The push handle of a sweeper robot telescopes, and two sprung rods lock it. Each rod lies inside a cross tube; the user draws it back with a finger while holding the grip behind the tube. Design the piece that the finger pulls.

Datum: the handle's middle, x outward along the tube's centre line.
- Tube: anodised aluminium, 25 wide, 20 high, corner radius 3, with a slot 6.4 wide in its top.
- Rod: a spacer sleeve 6 mm across stands up from it through the slot at x 65, and moves 7 mm toward the middle.
- A joint covers the tube beyond x 198. The opposite piece mirrors this one, so stay outside x 10 at full travel.
- The deck lies 21 below the tube's centre line.
- The grip's near edge lies 105 behind the tube's centre line with the handle pushed in, and 355 with it drawn out.

The spring pushes with 6 N; count on 10 N at the finger, often one-sided and with dirty gloves. 6,000 a year.

A finger pulls off-centre, so the danger is jamming. The answer is length: a sleeve that wraps the whole tube and is 73 mm long, nearly three times the tube's width. As drawn, though, only 39 mm of that count. The rod's sleeve has just 0.2 mm a side in its slot and 0.05 in its hole, so the piece tilts until it bears on that sleeve and, at its outer end, on the tube; the inner end has more room and stays clear. With the finger at the tab's very tip, 41 mm off the centre line, it would jam at a friction of 39 / (2 x 41) = 0.5 or a little less. Dry nylon on aluminium has about 0.3, so it moves, but it takes at least 6 / (1 - 0.3 x 2 x 41 / 39) = 16 N, and we count on 10.

The hole for the rod's sleeve must therefore become 7 mm wide across the tube, and stay 6.1 along it. Then the piece can tilt by 0.8 degrees and bears at both ends, 73 mm apart: it would jam only at 73 / (2 x 41) = 0.9, and the pull at the tip falls to 6 / (1 - 0.3 x 2 x 41 / 73) = 9 N.

It is moulded in glass-filled nylon, which slides on anodised aluminium without grease. The core tapers by half a degree, so the bore has 0.85 mm of room at the inner end and about 0.2 at the outer. The walls are about 2.4 mm thick.

At the inner end a finger tab, 26 mm high, reaches 41 mm back from the tube's centre line, toward the grip. With the handle pushed in, 64 mm remain between them, so the hand need not let go; with it drawn out they are 314 mm apart, and while one hand holds the grip the other must pinch the two tabs together. It is hollowed from its inner face to keep the wall thin.

A 6.1 mm hole, drilled 34 mm from the inner end, takes the rod's sleeve. Fully drawn, the piece ends at x 24, clear of its twin.

The part in CadQuery (millimetres):

```python
"""Slider. Along x from its inner end, where the finger tab stands."""

import cadquery as cq

CROSS_W = 25
CROSS_H = 20
SLIDER_X = 31
SLIDER_L = 73
SLIDER_SCREW = 65


def rect(u0, u1, v0, v1, radius):
    return (
        cq.Sketch()
        .push([((u0 + u1) / 2, (v0 + v1) / 2)])
        .rect(u1 - u0, v1 - v0)
        .reset()
        .vertices()
        .fillet(radius)
    )


def box_section(w, h, radius):
    return rect(-w / 2, w / 2, -h / 2, h / 2, radius)


def prism(section, length, draft):
    """An outline drawn along x; with draft it narrows toward the end."""
    return cq.Workplane("YZ").placeSketch(section).extrude(length, taper=draft)


sleeve = prism(box_section(CROSS_W + 2 * 3.2, CROSS_H + 2 * 3.2, 3 + 3.2), SLIDER_L, 0.5)
tab = prism(rect(0, 41, -CROSS_H / 2 - 3, CROSS_H / 2 + 3, 5), 12, 1)
pocket = prism(rect(CROSS_W / 2 + 3.2, 38.5, -CROSS_H / 2 - 0.5, CROSS_H / 2 + 0.5, 2.5), 9.5, 1)
bore = prism(box_section(CROSS_W + 2 * 0.85, CROSS_H + 2 * 0.85, 3 + 0.85), SLIDER_L, 0.5)
screw = (
    cq.Workplane("XY")
    .center(SLIDER_SCREW - SLIDER_X, 0)
    .circle(6.1 / 2)
    .extrude(CROSS_H, both=True)
)

result = sleeve.union(tab).cut(pocket).cut(bore).cut(screw)
```
